The fixed foot of a six-axis robot arm, which turns on it about a vertical axis, J1. Datum: floor and J1, x forward; mm.

- Floor: plate 400 square, four M20 anchors on 296 square.
- J1 reducer: fixed carrier on z 205, pilot 176, nine M12 from below on circle 140, 8 mm pin at x −70. It needs grease from beneath. Its turning case is 199 across from z 213 and 250 from z 238; the case's screw heads hang down to z 228, within 249 across.
- Cable tube, from below: face z 180, pilot 62, four M5 on circle 76.
- Connector lid: x −238, centre z 110, M5 on 176 × 84. Two M32 glands at x −135, y ±38, z 131 seal this space from the pedestal.
- Earth: M5 midway between the glands, for the lead from the power socket; M8 on top, at x −218, y −82.
- Stop block: radius 132, at 20°; at z 207 two M10 (±13) and two 12 mm dowels (±29).
- Strap lug: radius 132, at −58°, M6 at z 189.
- Loads: tilting 3,920 N m, drive 2,450 N m, crash 42 kN at radius 157.
- IP54; 400 a year.

The base never moves, so weight costs nothing in drive power. Cast iron suits, and at 400 a year a sand pattern pays. It is cast upright round two cores: one for the pedestal, one for the connector space, with a 13 mm wall between them, faced to 11 mm at the glands.

The foot is 350 mm square. Only four corner pads touch the floor, so little is milled and it can't rock on a raised middle. Tilting pulls hardest when the arm points over a corner: the anchor opposite then takes 3,920 / (0.296 × √2) = 9.4 kN.

A skirt about 11 mm thick flares from the 270 mm neck to the foot. The deck is 25 mm thick under the reducer. Its nine M12 screws hold 9 × 55 kN × 0.15 × 70 mm = 5.2 kN m by friction, twice the drive's peak.

The stop gets a thick pad on the neck, with more metal behind its screws. Grease enters through an M12 port in the side and rises inside the deck. A ring-shaped well under the turning case drains through six holes.

CAD program (CadQuery, mm):

```python
"""Base."""

import math
import cadquery as cq

PITCH = {3: 0.5, 4: 0.7, 5: 0.8, 6: 1, 8: 1.25, 10: 1.5, 12: 1.75, 16: 1.5, 20: 1.5, 25: 1.5, 32: 1.5}  # from M16 on, the fine pitch of glands and sockets
TAP_DRILL = {3: 2.5, 4: 3.3, 5: 4.2, 6: 5, 8: 6.8, 10: 8.5, 12: 10.2, 16: 14.5, 20: 18.5, 25: 23.5, 32: 30.5}
CLEAR = {3: 3.4, 4: 4.5, 5: 5.5, 6: 6.6, 8: 9, 10: 11, 12: 13.5}
POINT = 0.3  # height of a drill's point, per mm of diameter
LEAD_IN = 0.5
PRESS = 0.02  # a dowel's hole is so much smaller
COLLAR_D, COLLAR_T, COLLAR_ROOM = 1.5, 0.25, 0.3  # a diamond pin's collar, as shares of the pin's diameter, and how far it lies under the joint face
FIT = True
STOCK = 3  # on the machined faces of castings
DRAFT = 1.2


def on(way, level, a=0, b=0):
    """The plane that faces `way` at `level`; a, b are the other two coordinates of its origin, in the order x, y, z."""
    sign = 1 if way[0] == "+" else -1
    origin, x_dir, z_dir = {"X": ((level, a, b), (0, 1, 0), (sign, 0, 0)),
                            "Y": ((a, level, b), (1, 0, 0), (0, sign, 0)),
                            "Z": ((a, b, level), (1, 0, 0), (0, 0, sign))}[way[1]]
    return cq.Plane(origin, x_dir, z_dir)


def polar(r, angle):
    return r * math.cos(math.radians(angle)), r * math.sin(math.radians(angle))


def ring(pcd, count, start=0):
    return [polar(pcd / 2, start + 360 * k / count) for k in range(count)]


def corners(w, h):
    return [(w / 2, h / 2), (-w / 2, h / 2), (-w / 2, -h / 2), (w / 2, -h / 2)]


def pair(w):
    return [(-w / 2, 0), (w / 2, 0)]


def flipped(points):
    """The same places, seen from the other side."""
    return [(x, -y) for x, y in points]


def round_j1(r, angle, z):
    """A plane that faces away from J1; its x points up."""
    return cq.Plane((*polar(r, angle), z), (0, 0, 1), (*polar(1, angle), 0))


def spun(profile, place=cq.Plane.XY()):
    """The solid of a closed (r, z) profile, revolved about the plane's normal."""
    points = [p for p, q in zip(profile, profile[1:] + profile[:1]) if math.dist(p, q) > 1e-6]
    section = cq.Plane(place.origin, place.xDir, place.yDir * -1)
    return cq.Workplane(section).polyline(points).close().revolve(360, (0, 0, 0), (0, 1, 0))


def peg(place, d, height, draft=DRAFT):
    """A round boss with draft."""
    return spun([(0, 0), (d / 2, 0), (d / 2 - height * math.tan(math.radians(draft)), height), (0, height)], place)


def slab(place, w, h, r, height, draft=DRAFT):
    """A boss with round corners and draft."""
    less = height * math.tan(math.radians(draft))
    bottom = cq.Sketch().rect(w, h).vertices().fillet(r)
    top = cq.Sketch().rect(w - 2 * less, h - 2 * less).vertices().fillet(max(r - less, 1))
    return cq.Workplane(place).placeSketch(bottom, top.moved(cq.Location((0, 0, height)))).loft(ruled=True)


def loop(points):
    edge = cq.Edge.makeSpline([cq.Vector(*p) for p in points], periodic=True, parameters=list(range(len(points) + 1)))
    return cq.Wire.assembleEdges([edge])


def holes(face, at, d, depth, kind="drill", sink=None, over=0):
    """Like holes into a face. kind: "drill" (through), "blind", "tap", "tap through" or "ream".
    sink: counterbore (d, depth); over: how far metal stands above the face."""
    # diameter and full depth of the drilled hole
    drill, full = d, depth
    if kind.startswith("tap"):
        drill, full = TAP_DRILL[d], depth + 2.5 * PITCH[d] * (kind == "tap")
    elif kind == "ream":
        drill, full = round(d - 0.1, 1), depth + 1
    mouth, sunk = sink or (d, 0)
    tool = spun([(0, over), (mouth / 2, over), (mouth / 2, -sunk), (d / 2, -sunk), (d / 2, -depth),
                 (drill / 2, -depth), (drill / 2, -full), (0, -full - POINT * drill)]).val()
    return cq.Workplane(face).pushPoints(at).eachpoint(lambda loc: tool.moved(loc), True)


def pin_hole(face, at, d, depth):
    """For a diamond pin: reamed for its shank, counterbored for its collar."""
    return holes(face, at, d - PRESS, depth, "ream", (COLLAR_D * d + 1, COLLAR_T * d + COLLAR_ROOM))


def seat(face, steps, over=0):
    """A stepped bore: (d, depth) from the widest on; (d, depth, FIT) has a lead-in, and is finished to H7. Depth 0 faces a boss."""
    profile, top = [(0, over)], over
    for d, depth, *fit in steps:
        profile += [(d / 2 + LEAD_IN, top), (d / 2, top - LEAD_IN)] if fit else [(d / 2, top)]
        top = -depth
        profile.append((d / 2, top))
    return spun(profile + [(0, top)], face)


def flat(face, w, h, r, over):
    """A milled flat, w by h with corners of r; all above it is cut away, as high as `over`."""
    return slab(face, w, h, r, over, 0)


J1_FACE = 205
NECK_TOP = 236
DECK_UNDER = 180
J1_OUTPUT_BOLTS = ring(140, 9)
J1_DOWEL = [polar(70, 180)]
J1_TUBE_BOLTS = ring(76, 4, 45)
J1_STOP_ANGLE = 20
J1_STOP_Z = 226
LUG_ANGLE = -58
LUG_Z = 198
NECK_FLAT = 132
STOP_BLOCK = (66, 78, 42)
STOP_BLOCK_BOLTS, STOP_DOWELS, STOP_DOWEL = [(-19, -13), (-19, 13)], [(-19, -29), (-19, 29)], (12, 36)
LUG_BOLT = [(-9, 0)]
FOOT, FOOT_R, FOOT_UNDER, FOOT_TOP, PAD, ANCHORS, ANCHOR_D = 350, 32, 11, 32, 84, 296, 22
NECK_D, FLARE_TOP, BASE_WALL = 276, 168, 11
FLARE = [(28, 171, 2.6, 3.1), (36, 163, 2.6, 3.1), (62, 158, 2.5, 2.9), (105, 149, 2.3, 2.5), (145, 139, 2.05, 2.1), (FLARE_TOP, 132, 2, 2)]
BOX_X, BOX_W, BOX_BOTTOM, BOX_TOP, BOX_NOTCH, BOX_MOUTH = -238, 202, 42, 178, -200, (158, 104)
BOX_Z = (BOX_BOTTOM + BOX_TOP) / 2
MOUTH_R = 12
LID_BOLTS = corners(176, 84)
SOCKETS = pair(76)
SOCKET_RISE = 21
BOX_BOLT, BOX_HOLE, BULKHEAD_X = (-218, -82), (-122, -86), -135
BOX_ROOF = 15
BOX_LEDGE = 3
INLET_ANGLE, INLET_R, INLET_Z, INLET_RISER = 100, 134, 192, 42  # grease enters under the J1 reducer, and leaves above it by the turret's ports
WELL_FLOOR, WELL_DRAINS = J1_FACE + 2, ring(220, 6, 50)  # the drains also hold the base on the mill
BASE_CUTS = {
    "foot pads": flat(on("-Z", 0), FOOT + 30, FOOT + 30, 32, STOCK + 1),
    "deck underside": seat(on("-Z", DECK_UNDER), [(170, 0), (62, 30, FIT)], STOCK + 1),
    "tube screws": holes(on("-Z", DECK_UNDER), J1_TUBE_BOLTS, 5, 13, "tap"),
    "drains": holes(on("-Z", DECK_UNDER - STOCK), flipped(WELL_DRAINS), CLEAR[6], WELL_FLOOR - DECK_UNDER + STOCK),
    "neck and reducer seat": seat(on("+Z", NECK_TOP), [(NECK_D + 10, 0), (254, 14), (198, NECK_TOP - J1_FACE - 4), (176, NECK_TOP - J1_FACE, FIT)], STOCK + 1),
    "reducer bolts": holes(on("+Z", J1_FACE), J1_OUTPUT_BOLTS, CLEAR[12], J1_FACE - DECK_UNDER),
    "dowel": pin_hole(on("+Z", J1_FACE), J1_DOWEL, 8, 12),
    "grease riser": holes(on("+Z", J1_FACE), [polar(INLET_RISER, INLET_ANGLE)], CLEAR[6], J1_FACE - INLET_Z, "blind"),
    "anchor holes": holes(on("+Z", FOOT_TOP), corners(ANCHORS, ANCHORS), ANCHOR_D, FOOT_TOP + 1, sink=(38, 2), over=6),  # for M20
    "earth bolt": holes(on("+Z", BOX_TOP), [BOX_BOLT], 8, 12, "tap", (20, 1), 1),
    "hose hole": holes(on("+Z", BOX_TOP), [BOX_HOLE], 8, 6, "tap", (16, 1), 1),
    "box face": flat(on("-X", BOX_X, 0, BOX_Z), BOX_W + 40, BOX_TOP - BOX_BOTTOM + 40, 32, STOCK + 4),
    "pry slot": flat(on("-X", BOX_X + 10, -BOX_W / 2 - 5, 58), 20, 30, 5, 11),
    "lid screws": holes(on("-X", BOX_X, 0, BOX_Z), LID_BOLTS, 5, 13, "tap"),
    "earth screw": holes(on("-X", BULKHEAD_X, 0, BOX_Z + SOCKET_RISE), [(0, 0)], 5, 8, "tap", (29, 0), 3),
    "gland holes": holes(on("-X", BULKHEAD_X, 0, BOX_Z + SOCKET_RISE), SOCKETS, 32, BASE_WALL, "tap through", (44, 0), 3),
    "stop flat": flat(round_j1(NECK_FLAT, J1_STOP_ANGLE, J1_STOP_Z - 10), 50, 112, 8, 9),
    "stop screws": holes(round_j1(NECK_FLAT, J1_STOP_ANGLE, J1_STOP_Z), STOP_BLOCK_BOLTS, 10, 22, "tap"),
    "stop dowels": holes(round_j1(NECK_FLAT, J1_STOP_ANGLE, J1_STOP_Z), STOP_DOWELS, STOP_DOWEL[0] - PRESS, 19, "ream"),
    "lug flat": flat(round_j1(NECK_FLAT, LUG_ANGLE, LUG_Z), 40, 84, 8, 8),
    "lug screw": holes(round_j1(NECK_FLAT, LUG_ANGLE, LUG_Z), LUG_BOLT, 6, 14, "tap"),
    "grease inlet": holes(round_j1(INLET_R, INLET_ANGLE, INLET_Z), [(0, 0)], 12, 12, "tap", (20, 0), 4),
    "grease way": holes(round_j1(INLET_R, INLET_ANGLE, INLET_Z), [(0, 0)], TAP_DRILL[12], INLET_R - INLET_RISER + 2, "blind"),
}


def flare(wall=0):
    """The pedestal's skirt: round at the neck, fuller toward the foot."""
    def section(z, half, front, rear):
        points = []
        for k in range(24):
            c, s = polar(1, 15 * k + 180)
            n = front + (rear - front) * (1 - c) / 2
            r = (half - wall) / (abs(c) ** n + abs(s) ** n) ** (1 / n)
            points.append((r * c, r * s, z))
        return loop(points)
    rows = [(FOOT_UNDER - 1, *FLARE[2][1:]), *FLARE[2:4], (DECK_UNDER - STOCK, *FLARE[-1][1:])] if wall else FLARE
    return cq.Workplane(obj=cq.Solid.makeLoft([section(*row) for row in rows]))


def box_notch():
    """What is missing under the connector box, where it overhangs the foot."""
    return (
        cq.Workplane("XY")
        .box(120, BOX_W + 60, 80)
        .translate((BOX_NOTCH - 60, 0, BOX_BOTTOM - 40))
        .edges(">X and >Z")
        .fillet(14)
    )


def base_form():
    form = slab(on("+Z", FOOT_UNDER), FOOT, FOOT, FOOT_R, FOOT_TOP - FOOT_UNDER).edges(">Z").fillet(3)
    for x, y in corners(FOOT - PAD - 2, FOOT - PAD - 2):
        form = form.union(slab(on("-Z", FOOT_UNDER, x, y), PAD, PAD, FOOT_R - 1, FOOT_UNDER + STOCK, 6))
    form = form.union(peg(on("+Z", FOOT_TOP), NECK_D + 2, NECK_TOP + STOCK - FOOT_TOP))
    form = form.union(flare())
    form = form.union(slab(on("+Z", 60, *polar(114, J1_STOP_ANGLE)).rotated((0, 0, J1_STOP_ANGLE)), 52, STOP_BLOCK[1] + 18, 6, NECK_TOP + STOCK - 60))  # carries the stop
    length = -BOX_X + STOCK + 3 - 40
    for more, top, edge in ((0, BOX_TOP, 5), (BOX_LEDGE, BOX_TOP - BOX_ROOF, 1.5)):
        box = slab(on("+Z", FOOT_UNDER, -40 - length / 2), length - more, BOX_W + 2 * more, 6, top - FOOT_UNDER)
        form = form.union(box.edges(">Z").fillet(edge))
    return form


def base_rooms():
    """The pedestal's hollow, and the connector box, which a bulkhead shuts off from it."""
    pedestal = (
        flare(BASE_WALL)
        .cut(slab(on("-X", BULKHEAD_X + BASE_WALL, 0, BOX_Z + 10), BOX_W - 4, BOX_TOP - BOX_BOTTOM + 20, 16, 60, 0))
        .union(spun([(0, FLARE_TOP), (28, FLARE_TOP), (28, J1_FACE + STOCK), (85, J1_FACE + STOCK), (85, J1_FACE + 4 + STOCK), (94, J1_FACE + 4 + STOCK), (97, WELL_FLOOR),
                     (124, WELL_FLOOR), (124, NECK_TOP + 5), (0, NECK_TOP + 5)]))
        # pads behind the screws of the stop and of the earth lead
        .cut(slab(round_j1(103, J1_STOP_ANGLE, J1_FACE), 32, STOP_BLOCK[1] + 6, 4, 28, 0))
        .cut(peg(on("+X", BULKHEAD_X, 0, BOX_Z + SOCKET_RISE), 20, BASE_WALL + 4, 0))
    )
    box = slab(on("+X", BOX_X - 10, 0, BOX_Z), *BOX_MOUTH, MOUTH_R, 40, 0)
    depth = BULKHEAD_X - 2 - BOX_X - 28
    for drop, narrower, lower in ((0, 50, 22), (10, 26, 46)):
        box = box.union(slab(on("+X", BOX_X + 28, 0, BOX_Z - drop), BOX_W - narrower, BOX_TOP - BOX_BOTTOM - lower, 12, depth, 0))
    return [pedestal, box]


piece = base_form()
for room in [box_notch(), *base_rooms()]:
    piece = piece.cut(room)
for feature in BASE_CUTS.values():
    piece = piece.cut(feature)

result = piece
```
